A syringe pump's piston has a spring-energised seal near its upper end. This part closes the seal's room from above and comes off when the seal is changed. Datum: the piston's end face.

- Piston: an 18 mm spigot with an M12 × 1 hole, threaded 16 mm deep.
- Seal: 18 × 23 × 4 mm, in the 4.2 mm below the datum. Its lips open upward and liquid must reach them. On the filling stroke, friction drags it up against this part.
- Cylinder: 23 mm bore, which this part must not touch.
- Cylinder cap: a flat face, 7.6 mm above the datum at the upper hard stop. Little liquid should stay behind there.
- Tool: a 1/4 in hexagon key from above, with an estimated 27 N m.
- Liquid: water, ethanol and common solvents at 689 bar, 827 bar at overload.
- Make 400 a year.

Pressure pushes this part onto the piston, so its stud is stretched only by tightening and by the seal's drag. Tightening gives about 27,000 / (0.2 × 12) = 11.3 kN, or 128 MPa in the 10.6 mm neck. 316LN yields at about 280 MPa and suits the liquids, so it serves here. The part is turned from bar and its socket broached.

The head is 22.4 mm across. It covers the seal by 2.2 mm all round, yet leaves a 0.3 mm gap to the bore, through which liquid reaches the lips. At 7 mm high it stops 0.6 mm short of the cap, so little liquid stays behind.

The neck, 2 mm long, lets the thread run out before the head, which then lands flat on the piston. The stud is 14 mm long and can't bottom in the 16 mm thread.

The hexagon is 4.5 mm deep, with 0.5 mm below it for the broach's chips. That leaves 2 mm of head underneath, so the neck stays solid.

The model, in build123d:

```python
"""Retainer."""

from build123d import *

STUD_D = 12
STUD_L = 14
STUD_NECK = (10.6, 2)
LIP_D = 22.4
RETAINER_H, SOCKET, SOCKET_DEPTH = 7, 6.35, 4.5  # 1/4 in hexagon key


def outline(points, plane=Plane.XZ):
    """A closed sketch; a third number rounds that corner."""
    with BuildSketch() as sketch:
        Polygon(*[p[:2] for p in points], align=None)
        for x, y, radius in [p for p in points if len(p) == 3]:
            fillet(sketch.vertices().sort_by_distance((x, y, 0))[0], radius)
    return plane * sketch.sketch


def solid_section(profile, bore=0):
    """The half section inside a turned outline of (radius, z)."""
    return outline([(bore / 2, profile[0][1]), *profile, (bore / 2, profile[-1][1])])


def holes(places, d, depth=None):
    with Locations(*places):
        Hole(d / 2, depth)


def hexagon(flats, z=0):
    with BuildSketch(Plane.XY.offset(z)) as sketch:
        RegularPolygon(flats / 2, 6, major_radius=False)
    return sketch.sketch


STUD = [(STUD_D / 2 - 0.7, -STUD_L), (STUD_D / 2, 0.7 - STUD_L), (STUD_D / 2, -STUD_NECK[1]), (STUD_NECK[0] / 2, -STUD_NECK[1]), (STUD_NECK[0] / 2, 0)]
RETAINER = [*STUD, (LIP_D / 2, 0), (LIP_D / 2, RETAINER_H - 0.5), (LIP_D / 2 - 0.5, RETAINER_H)]

with BuildPart() as retainer:
    revolve(solid_section(RETAINER))
    extrude(hexagon(SOCKET, RETAINER_H), -SOCKET_DEPTH, mode=Mode.SUBTRACT)
    holes([(0, 0, RETAINER_H)], SOCKET - 0.05, SOCKET_DEPTH + 0.5)

result = retainer.part
```
